Inside a spherical drone cage, a flat ring links the aircraft's four arms to the cage. Design one quarter of it; all four quarters must be the same part.

Datum: the ring's centre, with angles from arm 1. Arms lie on top at 0, 90, 180 and 270°, each over a seam between quarters. In an arm's own axes their M3 holes are at (185.5, ±8) and (180, ±3.8). The cage's clips also sit on top, in five pairs 72° apart, the first pair 9° from an arm. In each pair's own axes the M3 holes are at (185.5, ±8).

The arms are 5 thick, the screws M3 × 14 and the nuts 4 high. Stay between radius 172 and 191. A knock of 115 N on the cage comes in evenly through the five pairs and leaves through the arms. Mass matters greatly. 4,000 a year.

Arms at 90° and clips at 72°, offset by 9°, fall into place if each quarter has a pair of clip holes every 18°. There are five pairs, at -36, -18, 0, 18 and 36° from its middle. One part then serves in all four places, with some holes unused.

The screws leave at most 5 mm of thickness, and I take 4. For stiffness at low mass it is woven carbon fibre epoxy plate, drilled and routed. The ring is 10 mm wide, from radius 180 to 190. It widens inward to 178 at the clip holes and to 176 at the ends, where the inner arm screws need material round them. Ends stand 0.2 mm apart at a seam.

One pair brings 23 N. Taken as a straight beam of 262 mm between arms, that is about 1,400 N mm at a clip hole. There 8.8 × 4 mm remains, so the stress is about 60 MPa before twist, well within woven carbon.

CAD program (build123d, mm):

```python
"""Ring segment. A quarter of the ring, with a pair of clip holes every 18 degrees, so that it serves in any of the four places.
The origin is the ring's centre, at the height of the underside. The quarter's middle is on +x, so its two arms lie at -45 and 45 degrees."""

from math import cos, degrees, radians, sin, tan
from build123d import *

def sind(angle):
    return sin(radians(angle))


def cosd(angle):
    return cos(radians(angle))


def tand(angle):
    return tan(radians(angle))


def polar(r, angle, z=0.0):
    return Vector(r * cosd(angle), r * sind(angle), z)


M3_CLEAR = 3.2
RING_OUT, RING_IN, RING_T = 190, 180, 4
RING_PAD_IN, RING_PAD_SPAN, RING_END_IN = 178, 4, 176
RING_SEAM, RING_STEP = 0.2, 18
BOLT_R, BOLT_PITCH = 185.5, 16
HEAD_BOLT_R, HEAD_BOLT_PITCH = 180, 7.6
HEAD_BOLTS = [(r, side * pitch / 2) for r, pitch in ((BOLT_R, BOLT_PITCH), (HEAD_BOLT_R, HEAD_BOLT_PITCH)) for side in (1, -1)]

end = 45 - degrees(RING_SEAM / 2 / BOLT_R)
ramp = RING_PAD_SPAN / 5
stations = [RING_STEP * k for k in range(-2, 3)]
# Inner edge from one end to the middle: radius, from, to
steps = [(RING_END_IN, end, end - RING_PAD_SPAN), (RING_PAD_IN, end - RING_PAD_SPAN - ramp, 2 * RING_STEP - RING_PAD_SPAN),
         (RING_IN, 2 * RING_STEP - RING_PAD_SPAN - ramp, RING_STEP + RING_PAD_SPAN + ramp),
         (RING_PAD_IN, RING_STEP + RING_PAD_SPAN, RING_STEP - RING_PAD_SPAN), (RING_IN, RING_STEP - RING_PAD_SPAN - ramp, RING_PAD_SPAN + ramp)]
arcs = [(RING_OUT, -end, end), *steps, (RING_PAD_IN, RING_PAD_SPAN, -RING_PAD_SPAN), *[(r, -b, -a) for r, a, b in steps[::-1]]]
with BuildPart() as segment:
    with BuildSketch() as outline:
        with BuildLine():
            for (r, a, b), (next_r, next_a, _) in zip(arcs, arcs[1:] + arcs[:1]):
                ThreePointArc(polar(r, a), polar(r, (a + b) / 2), polar(r, b))
                Line(polar(r, b), polar(next_r, next_a))
        make_face()
        fillet([v for v in outline.vertices() if abs(v.Y) < v.X * tand(end - 1)], 2)
    extrude(amount=RING_T)
    with Locations(*[Rot(0, 0, a) * Pos(BOLT_R, side * BOLT_PITCH / 2) for a in stations for side in (1, -1)],
                   *[Rot(0, 0, -45 if y > 0 else 45) * Pos(x, y) for x, y in HEAD_BOLTS]):
        Hole(M3_CLEAR / 2)

result = segment.part
```
